Four reflective spheres on M3 threads, 5 mm long, show a tracking camera where a robot's tool is. This frame carries them on top of a 12 mm post, which has an M4 thread in its end and two 2 mm dowels, 8 mm apart, standing out 3 mm. The six distances between the spheres must differ by at least 4 mm each, so that the camera can't confuse them. All spheres lie within 75 mm of the post. Gloved hands and a drape brush against the frame. The need is five a year.

Equal arms would give equal distances, so each arm has its own length: 60, 70, 50 and 68 mm, at 125°, 55°, −55° and −125°. The six distances come out at 69, 75, 99, 105, 110 and 138 mm, at least 5 mm apart.

The frame is milled from 7075 plate and anodised dark grey, so that only the spheres shine. The arms are 5 mm thick, as long as the spheres' threads, and 6 mm wide, with 9 mm eyes. Their edges are rounded by 1.5 mm for gloves and drape. Below the 21 mm hub a boss, 16 mm across and 4 mm high, takes the dowel holes, 3.4 mm deep, so they don't weaken the plate. The M4 head is sunk 2 mm from above, with 7 mm of metal left under it.

With the dowels evenly on either side of the screw, the frame would also go on turned by 180°, and the camera would then show the tool in a false place. So the line through both dowel holes passes 0.7 mm beside the screw's axis, toward the 70 and 50 mm arms; the holes are still 8 mm apart. Turned, the frame's screw hole misses the thread by 1.4 mm, and the screw, with 0.25 mm of play all round, can't go in. The post must match: its designer is asked to move the dowels at its top by the same 0.7 mm to the same side. The dowels at its foot and the holes that they enter need the same, or the post can go on turned; this is asked of the designers of the post and of the plate under it.

The boss's lower rim stands 2 mm out past the post, where a sharp edge would catch gloves and drape, so it has a 0.5 mm chamfer.

The model, in build123d:

```python
"""Marker star."""

import math
from functools import cache
from build123d import *

PIN_LOOSE = 0.03
THREAD_PITCH = {1.6: 0.35, 2: 0.4, 2.5: 0.45, 3: 0.5, 4: 0.7, 5: 0.8, 6: 1, 10: 1.5, 12: 1, 16: 1.5}
CLEARANCE = {1.6: 1.8, 2: 2.4, 2.5: 2.9, 3: 3.4, 4: 4.5, 5: 5.5, 6: 6.6}
CAP_HEAD = {1.6: (3, 1.5), 2: (3.8, 1.5), 2.5: (4.5, 2), 3: (5.5, 2.5), 4: (7, 3), 5: (8.5, 4), 6: (10, 5), 10: (16, 8)}  # ISO 4762: diameter, key
UP, DOWN = (0, 0, 1), (0, 0, -1)
STAR_T = 5
STAR_HUB = 21
STAR_BOSS = (16, 4)
STAR_PIN = 2
POST_PINS = 8
POST_PIN_SHIFT = 0.7  # the line through both dowels passes that far beside the screw's axis, so that the frame goes on only one way round
STAR_ARMS = [(125, 60), (55, 70), (-55, 50), (-125, 68)]  # angle, length


def polar(radius, angle):
    return radius * math.cos(math.radians(angle)), radius * math.sin(math.radians(angle))


def bolt_circle(diameter, angles, z, first=0, centre=(0, 0)):
    """Points on a circle; angles is their count or their list."""
    if isinstance(angles, int):
        angles = [first + k * 360 / angles for k in range(angles)]
    return [(centre[0] + polar(diameter / 2, a)[0], centre[1] + polar(diameter / 2, a)[1], z) for a in angles]


def mouths(points, way):
    return Locations(*[Plane(p, z_dir=way).location for p in points])


def drilled(points, way, diameter, depth, mode=Mode.SUBTRACT):
    with mouths(points, way):
        Cylinder(diameter / 2, depth, align=(Align.CENTER, Align.CENTER, Align.MIN), mode=mode)


def bosses(points, way, diameter, height):
    drilled(points, way, diameter, height, Mode.ADD)


def tapped(points, way, size, depth, through=False):
    """Threads at the major diameter; a blind one has its core drilled on past the tap."""
    drilled(points, way, size, depth)
    if not through:
        drilled(points, way, size - THREAD_PITCH[size], depth + 2.5 * THREAD_PITCH[size])


def counterbored(points, way, size, depth, sunk):
    drilled(points, way, CLEARANCE[size], depth)
    drilled(points, way, CAP_HEAD[size][0] + (0.2 if size < 2 else 0.5), sunk)


def post_pins(spacing, centre, z):
    return bolt_circle(spacing, 2, z, 90, centre)


def star(arms, hub, width, eye, thickness, blend, edge=0):
    with BuildSketch() as outline:
        Circle(hub / 2)
        for angle, length in arms:
            with PolarLocations(length / 2, 1, angle):
                Rectangle(length, width)
        fillet([v for v in outline.vertices() if abs(math.hypot(v.X, v.Y) - hub / 2) < 0.01 and abs(v.Y) > 0.01], blend)
        with Locations(*[polar(length, angle) for angle, length in arms]):
            Circle(eye / 2)
        necks = [v for v in outline.vertices() for angle, length in arms if abs(math.dist((v.X, v.Y), polar(length, angle)) - eye / 2) < 0.01 and math.hypot(v.X, v.Y) < length - eye / 4
                 and abs(abs(Vector(v).cross(Vector(*polar(1, angle))).Z) - width / 2) < 0.01]
        fillet(necks, blend)
    plate = extrude(outline.sketch, amount=thickness)
    if edge:
        fillet(plate.edges().filter_by(Axis.Z, reverse=True), edge)
    tapped([(*polar(length, angle), 0) for angle, length in arms], UP, 3, thickness, through=True)


@cache
def make_marker_star():
    """The six distances between its spheres differ by 4 mm or more, so that the tracking camera can tell them apart."""
    with BuildPart() as frame:
        star(STAR_ARMS, STAR_HUB, 6, 9, STAR_T, 5.5, 1.5)
        bosses([(0, 0, 0)], DOWN, *STAR_BOSS)
        chamfer(frame.edges().sort_by(Axis.Z)[0], 0.5)  # the boss's lower rim, for gloves and drape
        counterbored([(0, 0, STAR_T)], DOWN, 4, STAR_T + STAR_BOSS[1], 2)
        drilled(post_pins(POST_PINS, (POST_PIN_SHIFT, 0), -STAR_BOSS[1]), UP, STAR_PIN + PIN_LOOSE, 3.4)
    return frame.part


result = make_marker_star()
```
